Nine M10 screws, each tightened to 35 kN, clamp a robot's cast aluminium arm to its elbow reducer and carry 1,500 N m by friction. They stand on a Ø92 circle in three groups of three, 32° apart within a group. This part lies under the heads of one group and spreads their load, because the casting should bear no more than 140 MPa. Measured from the joint's axis, there is room between radii of 16 and 58 mm, and 34 mm of height for part and heads. Three go into each robot, 900 a year.

A bare M10 head presses on a ring of Ø16 less the 11 mm hole, 106 mm²: 35,000/106 = 330 MPa, far too much for the casting. Spread to Ø22 the area is 285 mm² and the pressure 123 MPa.

At 45° the load needs 3 mm of thickness to spread from 16 to 22. The plate is 6 mm C45, so it stays flat under the heads. Its outline is drawn 11 mm round the three screw centres, which leaves 5.5 mm beside each hole. It reaches from radius 28 to 57.

One plate for three screws drops into one pocket and can't be left out under a single screw. It is laser cut, tumbled to take off the burr that would dent the aluminium, and blackened.

The model, in CadQuery:

```python
"""J3 carrier washer."""

import math
import cadquery as cq

CLEARANCE = {3: 3.4, 4: 4.5, 5: 5.5, 6: 6.6, 8: 9, 10: 11, 12: 13.5}
STOUT = 6


def polar(d, angles):
    """Points on a circle: at the given angles."""
    return [(d / 2 * math.cos(math.radians(a)), d / 2 * math.sin(math.radians(a))) for a in angles]


# Each group's heads bear on one steel washer, which spreads their load to 125 MPa on the casting.
circle = 92
steps = (-32, 0, 32)
m = 10
washer = 22  # across, at each screw

points = polar(circle, steps)

result = (
    cq.Workplane("XY")
    .polyline(points)
    .close()
    .offset2D(washer / 2)
    .extrude(STOUT)
    .faces(">Z")
    .workplane(origin=(0, 0, 0))
    .pushPoints(points)
    .hole(CLEARANCE[m])
)
```
